An electronics shelf stands on four of these above the base plate of a delivery robot. That makes 2,000 a year.

The shelf's underside must be 124 mm above the plate's top, because the battery below it is lifted 53 mm out of its well before it slides out. The plate is 4 thick and the shelf 2; both have 5.5 mm holes for M5 button-head screws 12 long, put in from below and from above. The closest pair stands 50 mm from the centreline, with the battery's side at 38 and a rib at 69.

Shelf and electronics weigh about 2 kg. The robot brakes and bumps over thresholds, and people pull on plugs. The interior is dry.

With 2 kg on four posts strength hardly matters; length, squareness and a good thread do. Round bar of 6061-T6, 12 mm in diameter, turned to 124 long, gives all three with little work. On the closest pair it leaves 6 mm to the battery, and the wall round an M5 thread is 3.5 mm.

Each end is tapped M5, 17 deep in a 20 mm hole. The 12 mm screws enter 8 mm through the plate and 10 through the shelf, so they never bottom. A 5.6 mm countersink at each mouth starts the screw and keeps a burr from holding the shelf off its seat; the outer edges have 0.8 mm chamfers.

Both ends are alike, so it can't be fitted upside down. In a dry interior the aluminium stays bare.

The part in CadQuery (millimetres):

```python
"""Pillar."""

import cadquery as cq

PITCH = {3: 0.5, 4: 0.7, 5: 0.8, 6: 1, 8: 1.25}
SKIRT_Z = 112
TAP_DEPTH, DRILL_DEPTH = 17, 20  # at each end
SHELF_Z = 236  # the battery lifts out of its well under it
PILLAR_D = 12
PILLAR_L = SHELF_Z - SKIRT_Z
PILLAR_MOUTH, BAR_CHAMFER = 5.6, 0.8


def tapped(body, face, d, mouth, thread, drill):
    """Blind tapped hole with a countersunk mouth that goes in from the face."""
    body = body.faces(face).workplane(origin=(0, 0, 0)).hole(d - PITCH[d], drill)
    return body.faces(face).workplane(origin=(0, 0, 0)).cskHole(d, mouth, 90, thread)


bar = (
    cq.Workplane("XY")
    .circle(PILLAR_D / 2)
    .extrude(PILLAR_L)
    .edges("%CIRCLE")
    .chamfer(BAR_CHAMFER)
)
for end in (">Z", "<Z"):
    bar = tapped(bar, end, 5, PILLAR_MOUTH, TAP_DEPTH, DRILL_DEPTH)

result = bar
```
